Three of these join the two track beams of a 1.7 t crawler beneath its hull, so that the thin hull walls don't carry the road wheels' load, which makes 120 a year. With the centre plane and the ground as datum, the beams' inner faces stand 490 mm out on each side and reach from 80 to 200 mm up, flat but for corners rounded to 7.5 mm, the hull's flat floor lies at 200 mm, and nothing between the beams may hang below 140 mm. Each track pushes up with 9 kN on a line 645 mm out, and on rough ground one member may have to carry that alone, in mud and water.

There are only 60 mm between the floor and the lowest permitted line, so the member must be shallow and get its strength from width. A 120 × 50 × 5 mm hollow section laid flat is 50 mm deep and ends 150 mm above the ground.

The track's push acts 645 − 490 = 155 mm outside the joint. One member alone then bends with 9,000 × 155 = 1.4 kN m. Its section modulus is 25,600 mm³, so the stress is 55 MPa, which leaves S355 plenty for shocks and for the welds.

The wide face lies against the hull's floor and gives long weld seams there and on the beams. Its top is level with the beams' tops, where their corners round away, so the upper seam on each beam is a groove that must be filled to the full 5 mm of the wall. A closed section also resists the twist when one track climbs a stone. Each piece is a plain square cut of 980 mm, which fits between the beams' faces, so a saw is the only machine needed.

The part in OpenSCAD (millimetres):

```openscad
// Cross member. z runs across the machine from its centre plane and x is up; the origin is the member's middle, 175 above the ground.

$fn = 96;

FRAME_Y = 552;
FRAME_T = 12;
BEAM = [50, 120, 5];
BEAM_Y = FRAME_Y - FRAME_T - BEAM[0] / 2;

module rounded_rectangle(w, h, r) {
    offset(r = r)
        square([w - 2 * r, h - 2 * r], center = true);
}

// A length of rectangular tube along z, w wide in x.
module hollow_section(w, h, wall, length) {
    linear_extrude(height = length, center = true)
        difference() {
            rounded_rectangle(w, h, 1.5 * wall);
            rounded_rectangle(w - 2 * wall, h - 2 * wall, 0.5 * wall);
        }
}

CROSS_L = 2 * BEAM_Y - BEAM[0];

hollow_section(BEAM[0], BEAM[1], BEAM[2], CROSS_L);
```
